This is the bracket that hangs the right side of a 3 kg, 1U box in a 19 inch rack. Sizes are in mm: x from the box's middle, y back from a plane 2 mm in front of the rack face, z up from the lower edge of a standard 1U front plate, 43.6 mm high.

The rack has M6 holes at x 232.55, z 21.8 ± 15.9, and its opening ends at x 225. The box's side is at x 216.5, with M5 threads at (y 27, z 29.6) and (y 85, z 16.5). The installer must be able to set the box anywhere up to 25 mm further back and clamp it there. The front plate of the unit above starts at z 44.45.

With the box's drawer open and loaded, the bracket takes a tipping moment of 2.7 N·m about the x axis. We need 4,000 a year, and as many mirrored for the left side.

An angle does the job: a face on the rack and a leg along the box. I cut it by laser from 2 mm DC01, bend it once and powder-coat it. The same blank bent the other way gives the left one.

The tipping moment pulls on the rack screws, 31.75 mm apart, with 2,700 / 31.75 = 85 N. At 15 mm from the leg, over half the face's height, that gives about 90 MPa, well below a yield of about 210 MPa.

The setback comes from two slots in the leg, 44 x 5.5 mm, placed with their middles 9 mm behind the threads. The box can then move back 28 mm. Both slots end short of the leg's 124 mm length. The rack holes are slots of 11 x 7 mm, which take up differences between rails. The ear is 43.6 mm high, so it clears its neighbour.

The part in FreeCAD (millimetres):

```python
"""Right ear."""

import FreeCAD as App
import Part
from FreeCAD import Vector

RACK_W, RACK_H = 482.6, 43.6
RACK_HOLES, RACK_SLOT = (465.1, 31.75), (11, 7)
MID_Z = RACK_H / 2
CORNER_R = 2
HALF_W = 216.5
EAR_NUTS = [(27, 29.6), (85, 16.5)]  # y, z
EAR_T, EAR_R, EAR_CORNER = 2, 2, 3
EAR_L, EAR_STEP_Y, EAR_STEP_Z = 124, 29, 37.5
EAR_SLOT, EAR_SLOT_AHEAD = (44, 5.5), 9  # the box can be set 28 back


def prism(points, direction):
    points = [Vector(*p) for p in points]
    return Part.Face(Part.makePolygon(points + points[:1])).extrude(direction)


def fillet(shape, radius, midpoints):
    """Round the straight edges that have these midpoints."""
    edges = [
        e for e in shape.Edges
        if any(e.CenterOfMass.distanceToPoint(Vector(*p)) < 0.001 for p in midpoints)
    ]
    return shape.makeFillet(radius, edges)


def slot(center, along, length, width, direction):
    """Slot of this overall length, extruded from center by direction."""
    side = along.cross(direction).normalize() * (width / 2)
    end = along * (length / 2)
    arc_center = along * ((length - width) / 2)
    a, b = center + arc_center + side, center + arc_center - side
    c, d = center - arc_center - side, center - arc_center + side
    wire = Part.Wire([
        Part.Arc(a, center + end, b).toShape(),
        Part.LineSegment(b, c).toShape(),
        Part.Arc(c, center - end, d).toShape(),
        Part.LineSegment(d, a).toShape(),
    ])
    return Part.Face(wire).extrude(direction)


# Bent sheet: flange along x, leg along y
leg_x = HALF_W + EAR_T
ear = prism([
    (HALF_W, 0, 0), (RACK_W / 2, 0, 0), (RACK_W / 2, EAR_T, 0),
    (leg_x, EAR_T, 0), (leg_x, EAR_L, 0), (HALF_W, EAR_L, 0),
], Vector(0, 0, RACK_H))
ear = fillet(ear, EAR_R + EAR_T, [(HALF_W, 0, MID_Z)])
ear = fillet(ear, EAR_R, [(leg_x, EAR_T, MID_Z)])
ear = fillet(ear, EAR_CORNER, [(RACK_W / 2, EAR_T / 2, z) for z in (0, RACK_H)])

# Side outline of the leg, stepped down behind the flange
outline = prism([
    (0, 0, 0), (0, EAR_L, 0), (0, EAR_L, EAR_STEP_Z),
    (0, EAR_STEP_Y, EAR_STEP_Z), (0, EAR_STEP_Y, RACK_H), (0, 0, RACK_H),
], Vector(RACK_W, 0, 0))
outline = fillet(outline, CORNER_R, [(RACK_W / 2, EAR_STEP_Y, z) for z in (EAR_STEP_Z, RACK_H)])
outline = fillet(outline, EAR_CORNER, [(RACK_W / 2, EAR_L, z) for z in (0, EAR_STEP_Z)])

ear_slots = [
    slot(Vector(0, y + EAR_SLOT_AHEAD, z), Vector(0, 1, 0), *EAR_SLOT, Vector(RACK_W, 0, 0))
    for y, z in EAR_NUTS
]

rack_slots = [
    slot(Vector(RACK_HOLES[0] / 2, EAR_T, z), Vector(1, 0, 0), *RACK_SLOT, Vector(0, -EAR_T, 0))
    for z in (MID_Z - RACK_HOLES[1] / 2, MID_Z + RACK_HOLES[1] / 2)
]

result = ear.common(outline).cut(ear_slots + rack_slots)
Part.show(result)
```
